At the tip of an overhead boom, which rises toward it at 17.5°, a depth camera of 72 g looks down on a patient. The boom is a rectangular aluminium tube, 25.4 mm wide and 34.9 mm high with 1.6 mm walls, open at its end, with a 3.4 mm hole at mid-height in each side wall, 12 mm from that end; the camera is a bar of 90 × 25 × 25 mm that lies across the boom, centred under its end, with two M3 threads 45 mm apart in its top face. At least 25 mm must stay free between boom and camera for the cable's loop, the open tube end should be closed, and 200 sets are built a year.

With 72 g to hold, strength hardly matters, and one printed piece can both close the tube and carry the camera. At 200 a year, PETG printing needs no mould.

A plug 24 mm long sits in the tube with 0.6 mm of play a side, and its end is chamfered for entry. That play exists only at the tube's nominal size: an extruded tube can lose about 0.3 mm on its width and 0.25 mm on each wall, 0.8 mm of its bore in all, and a plug with 0.1 mm a side would then jam. Of the 1.2 mm across, 0.4 mm is left in such a tube for the paint and the print's own error. Two tapping screws through the tube's side walls bite into a 2.3 mm hole across it.

In front of the plug an 8 mm plate covers the tube's end and runs down to a foot 56 mm wide and 5 mm thick. Pushed against the tube's end while the screws are tightened, the plate squares the bracket in spite of the plug's play, and the camera's weight presses its lower part there. The camera's top lies 30.5 mm below the boom. Its screws sit 22.5 mm off centre, outside the 12.7 mm half-width of the boom, so a key reaches them from above.

Plate and foot share one flat front face, on which the piece is printed without supports. The layers then stand square to the boom, 17.5° from upright, and the camera's weight of 0.7 N pulls mainly along them; the 0.2 N across them is too little to part them. Paint finishes it.

The part in FreeCAD (millimetres):

```python
"""Camera bracket. Plugs the boom's tip, and spreads below it to the camera's two screws."""

import FreeCAD as App
import Part
from FreeCAD import Vector

BOOM = (25.4, 34.925)
BOOM_WALL = 1.6
CAMERA_DROP = 48
CAMERA_HOLES = 45
CLEARANCE = {3: 3.4, 4: 4.5, 5: 5.5, 6: 6.6, 8: 9}
X = Vector(1, 0, 0)
Y = Vector(0, 1, 0)
Z = Vector(0, 0, 1)
SIDES = (-1, 1)


def edges_at(shape, x):
    """The edges whose centres lie at that x."""
    return [e for e in shape.Edges if abs(e.CenterOfMass.x - x) < 1e-4]


BOOM_R = 3
TIP_SCREWS = [Vector(12, side * BOOM[0] / 2, 0) for side in SIDES]
BRACKET_T, BRACKET_FOOT = 8, 5
PLUG_PLAY = 0.6  # a side: the plug enters the narrowest tube, with its paint on
CAMERA_SCREWS = [Vector(0, side * CAMERA_HOLES / 2, -CAMERA_DROP) for side in SIDES]

half, foot = BOOM[0] / 2, BRACKET_FOOT - CAMERA_DROP

# Upright plate, flared at its foot
corners = [(half, BOOM[1] / 2), (-half, BOOM[1] / 2), (-half, foot + 8), (-half - 5, foot), (half + 5, foot), (half, foot + 8)]
points = [Vector(-BRACKET_T, y, z) for y, z in corners]
front = Part.Face(Part.makePolygon(points + points[:1])).extrude(X * BRACKET_T)
front = front.makeFillet(BOOM_R, [e for e in edges_at(front, -BRACKET_T / 2) if e.CenterOfMass.z > 0])
front = front.makeFillet(8, [e for e in edges_at(front, -BRACKET_T / 2) if abs(e.CenterOfMass.z - foot - 8) < 1e-4])

# Foot under the plate, for the camera
width = CAMERA_HOLES + 11
base = Part.makeBox(2 * BRACKET_T, width, BRACKET_FOOT, Vector(-BRACKET_T, -width / 2, -CAMERA_DROP))

# Plug for the boom's tip
plug_y, plug_z = [size - 2 * (BOOM_WALL + PLUG_PLAY) for size in BOOM]
plug = Part.makeBox(24, plug_y, plug_z, Vector(0, -plug_y / 2, -plug_z / 2))
plug = plug.makeFillet(2, edges_at(plug, 12))
plug = plug.makeChamfer(1, edges_at(plug, 24))

part = front.multiFuse([base, plug]).removeSplitter()

# Screw holes
holes = [Part.makeCylinder(2.3 / 2, BOOM[0] + 2, TIP_SCREWS[0] - Y, Y)]
holes += [Part.makeCylinder(CLEARANCE[3] / 2, BRACKET_FOOT + 2, p - Z, Z) for p in CAMERA_SCREWS]
for hole in holes:
    part = part.cut(hole)

result = part
Part.show(result)
```
